A lift module sits on top of a cart-moving robot, and this piece is its bed: everything in the module is fastened to it, and it lies on a flat cover. Positions are from the drive axle and centreline. Four M8 bolts at ±276 along and ±256 across hold it down; the cover's own screws, with 14 mm heads, stand at ±366 and ±166. Two service lids, 124 × 66, lie 266 behind and 100 either side. The deck's underside is 21 mm above the cover. A lifting arm on each side, 236 out, pulls up with 1.6 kN at 29 ahead and presses down with 2.8 kN at 27 behind. The drive screw's 2.9 kN thrust enters through two 5 mm dowels 320 behind and 33 either side. Its 24 mm wide nut runs from 258 to 357 behind, reaching down to 1 mm above the cover. At the front end an emergency stop's holder reaches as low, from 472.5 ahead onward, between 76 left and 26 right. 200 a year.

Height is scarce, so the bed is a single 3 mm plate. S355 makes up for the thinness: the thrust bears on the two dowel holes with 2,900/(2 × 5 × 3) = 97 MPa. The arms' bending is too much for 3 mm alone, so the plate has rows of holes beside each arm for stiffening bars.

The plate lies flat on the cover, so all 65 M4 screws come from below with countersunk heads. The countersinks are 2.2 mm deep and leave 0.8 mm under them.

Laser cutting makes the openings at no extra set-up. Windows free both service lids and the nut's path, a notch in the front edge frees the stop's holder, 16 mm holes clear the cover's screw heads, and four long windows save weight between the middle and the arms. Two ears run on to 462 at the rear, to hold the module's end cap there.

Zinc plating protects it from drips; the cut edges are plated too.

The model, in CadQuery:

```python
"""Base plate."""

import math
import cadquery as cq

SIDES = (-1, 1)
CLEAR = {2: 2.4, 3: 3.4, 4: 4.5, 5: 5.5, 6: 6.6, 8: 9}  # clearance holes
SUNK_HEAD = 2.24  # ISO 10642 head over thread diameter


def mirrored(points):
    """The points and their mirror images across y = 0."""
    return [(x, s * y) for x, y in points for s in SIDES]


def all_round(points):
    """The points in all four quadrants."""
    return [(sx * x, sy * y) for x, y in points for sx in SIDES for sy in SIDES]


def ring_of(diameter, count, start=0):
    return [(diameter / 2 * math.cos(a := math.radians(start + 360 * k / count)), diameter / 2 * math.sin(a)) for k in range(count)]


HALF_LENGTH = 390
HALF_WIDTH = 280
CORNER_R = 52
CORNER = (HALF_LENGTH - CORNER_R, HALF_WIDTH - CORNER_R)
BUMPER_THREADS = [(28, -62), (-62, 28)]
LID_CENTRE = (266, 100)
LID_SIZE = (124, 66)
TOP_SCREWS, MODULE_BOLTS = [all_round([(CORNER[0] + x, CORNER[1] + y)]) for x, y in BUMPER_THREADS]
RAIL_Y = 236
MODULE_HALF = 502.5
DECK_HALF = 284
LIFT = 35
PLATE_T = 3
PLATE_HALF, PLATE_END, PLATE_EAR = 278, 393, (200, 228, 462)
DECK_END = 370
CUP_X = 151
HINGE_Z = 315
FRONT_HINGE_X = -363
REAR_HINGE_X = 359
FRONT_HINGES = (-240, 0, 240)
REAR_HINGES = (-257, -57, 257)
FORK_SCREW = (12, 12)
CAP_SHOULDER = 397
CAP_NOSE_HALF = 222
CAP_R = 35
FRONT_CAP_SCREWS = mirrored([(388, 255), (478, 200), (388, 75), (482, 105)])
REAR_CAP_SCREWS = mirrored([(384, 255), (384, 160), (450, 214)])
HOLDER_Y = (-26, 76)
HOLDER_DEPTH = 30
PIN_Z, ARM_PIVOT_X, ROLLER_X, ARM_TIP_X = 313, -29, 27, 101
BRACKET_SCREWS = [(-50, -8), (-50, 8), (-10, 0)]
BED_BAR_OUT = 36
BED_BAR_SCREWS = (-60, 5, 35, 100)
WEDGE_ANGLE = 10
POSTS_X = (-40, 110)
POST_PCD = 26
NUT_X = 270
NUT_SIZE = (24, 24, 18)
SWITCH_X = 5
SWITCH_Y = 44
HOUSING_X = (376, PLATE_END, 401, 420)
HOUSING_SCREWS = [(385, -48), (385, -14), (385, 12)]
THRUST_BAR_Y = 33
THRUST_BAR_SCREWS = (110, 190, 270, 345)
THRUST_DOWEL_X = 320
THRUST_DOWEL = (5, 12)


def swung(point, pivot, degrees):
    """A point (x, z) after its lever has risen about the pivot."""
    c, s, x, z = math.cos(math.radians(degrees)), math.sin(math.radians(degrees)), point[0] - pivot[0], point[1] - pivot[1]
    return pivot[0] + c * x - s * z, pivot[1] + s * x + c * z


DECK_ANGLE = math.degrees(math.asin(LIFT / (CUP_X - FRONT_HINGE_X)))
SLOT_X, SLOT_Z = swung((ARM_TIP_X, PIN_Z), (FRONT_HINGE_X, HINGE_Z), DECK_ANGLE)
ARM_ANGLE = DECK_ANGLE + math.degrees(math.asin(((SLOT_Z - PIN_Z) * math.cos(math.radians(DECK_ANGLE)) - (SLOT_X - ARM_PIVOT_X) * math.sin(math.radians(DECK_ANGLE))) / (ARM_TIP_X - ARM_PIVOT_X)))
ROLLER_UP = swung((ROLLER_X, PIN_Z), (ARM_PIVOT_X, PIN_Z), ARM_ANGLE)
STROKE = round((ROLLER_UP[1] - PIN_Z) / math.tan(math.radians(WEDGE_ANGLE)) + ROLLER_UP[0] - ROLLER_X, 1)


def symmetric(points):
    """Half an outline at y > 0, closed by its mirror image."""
    return [*points, *[(x, -y) for x, y in points[::-1]]]


def window(x0, x1, y0, y1, radius):
    """The cutter for a window with round corners."""
    return (
        cq.Workplane("XY")
        .box(abs(x1 - x0), abs(y1 - y0), PLATE_T, centered=(True, True, False))
        .edges("|Z")
        .fillet(radius)
        .translate(((x0 + x1) / 2, (y0 + y1) / 2, 0))
    )


LIDS = mirrored([LID_CENTRE])
FORK_HOLES = [*[(FRONT_HINGE_X + FORK_SCREW[0], y + s * FORK_SCREW[1]) for y in FRONT_HINGES for s in SIDES], *[(REAR_HINGE_X - FORK_SCREW[0], y + s * FORK_SCREW[1]) for y in REAR_HINGES for s in SIDES]]
CAP_HOLES = [*[(-x, y) for x, y in FRONT_CAP_SCREWS], *REAR_CAP_SCREWS]
POST_SCREWS = ring_of(POST_PCD, 3)
POST_FEET = [(x + dx, dy) for x in POSTS_X for dx, dy in POST_SCREWS]
SWITCHES = [(SWITCH_X, SWITCH_Y), (SWITCH_X + STROKE, SWITCH_Y)]
SWITCH_HOLES = [(x, y + dy) for x, y in SWITCHES for dy in (13, 21)]
THRUST_DOWELS = mirrored([(THRUST_DOWEL_X, THRUST_BAR_Y)])
BED_BAR_YS = [s * RAIL_Y + way * BED_BAR_OUT for s in SIDES for way in SIDES]
LIFT_FEET = [*mirrored([(x, RAIL_Y + y) for x, y in BRACKET_SCREWS]), *[(x, y) for y in BED_BAR_YS for x in BED_BAR_SCREWS]]
PLATE_SUNK = [*FORK_HOLES, *CAP_HOLES, *HOUSING_SCREWS, *mirrored([(x, THRUST_BAR_Y) for x in THRUST_BAR_SCREWS]), *LIFT_FEET]

# the front end follows the plan of the end cap, inset from its outside
inset = DECK_HALF - PLATE_HALF
slant = math.atan2(DECK_HALF - CAP_NOSE_HALF, MODULE_HALF - CAP_SHOULDER)
shoulder = (-CAP_SHOULDER + inset * math.tan(slant / 2), PLATE_HALF)
nose = (-MODULE_HALF + inset, CAP_NOSE_HALF - inset * math.tan((math.pi / 2 - slant) / 2))

y0, y1, end = PLATE_EAR
base = (
    cq.Workplane("XY")
    .polyline(
        symmetric(
            [
                (PLATE_END, y0),
                (end, y0),
                (end, y1),
                (PLATE_END, y1),
                (PLATE_END, PLATE_HALF - 10),  # room for the rear cap's rim
                (DECK_END - 5, PLATE_HALF),
                shoulder,
                nose,
            ]
        )
    )
    .close()
    .extrude(PLATE_T)
)
base = base.edges("|Z").edges(">X").fillet(10)
base = base.edges("|Z").filter(lambda e: e.Center().x < 0).fillet(CAP_R - inset)

base = base.cut(window(-MODULE_HALF - 10, -MODULE_HALF + HOLDER_DEPTH + 1, -HOLDER_Y[0] + 1, -HOLDER_Y[1] - 1, 4))
for x, y in LIDS:
    base = base.cut(window(x - LID_SIZE[0] / 2 - 3, x + LID_SIZE[0] / 2 + 3, y - LID_SIZE[1] / 2 - 3, y + LID_SIZE[1] / 2 + 3, 8))
for side in SIDES:
    base = base.cut(window(-300, 60, side * 95, side * 185, 20))
    base = base.cut(window(90, 300, side * 95, side * 185, 20))
base = base.cut(window(NUT_X - NUT_SIZE[0] / 2 - 4, HOUSING_X[0] + 1, -NUT_SIZE[1] / 2 - 2, NUT_SIZE[1] / 2 + 2, 4))  # the nut runs here

base = (
    base.copyWorkplane(cq.Workplane("XY", origin=(0, 0, PLATE_T)))
    .pushPoints(MODULE_BOLTS)
    .hole(CLEAR[8])
    .pushPoints(TOP_SCREWS)
    .hole(16)
    .pushPoints(SWITCH_HOLES)
    .hole(2)
    .pushPoints(THRUST_DOWELS)
    .hole(THRUST_DOWEL[0])
)

# clearance holes for ISO 10642 screws whose heads lie flush with the underside
underside = cq.Workplane(cq.Plane(origin=(0, 0, 0), xDir=(1, 0, 0), normal=(0, 0, -1)))
base = (
    base.copyWorkplane(underside)
    .pushPoints([(x, -y) for x, y in (*PLATE_SUNK, *POST_FEET)])
    .cskHole(CLEAR[4], SUNK_HEAD * 4, 90)
)

result = base
```
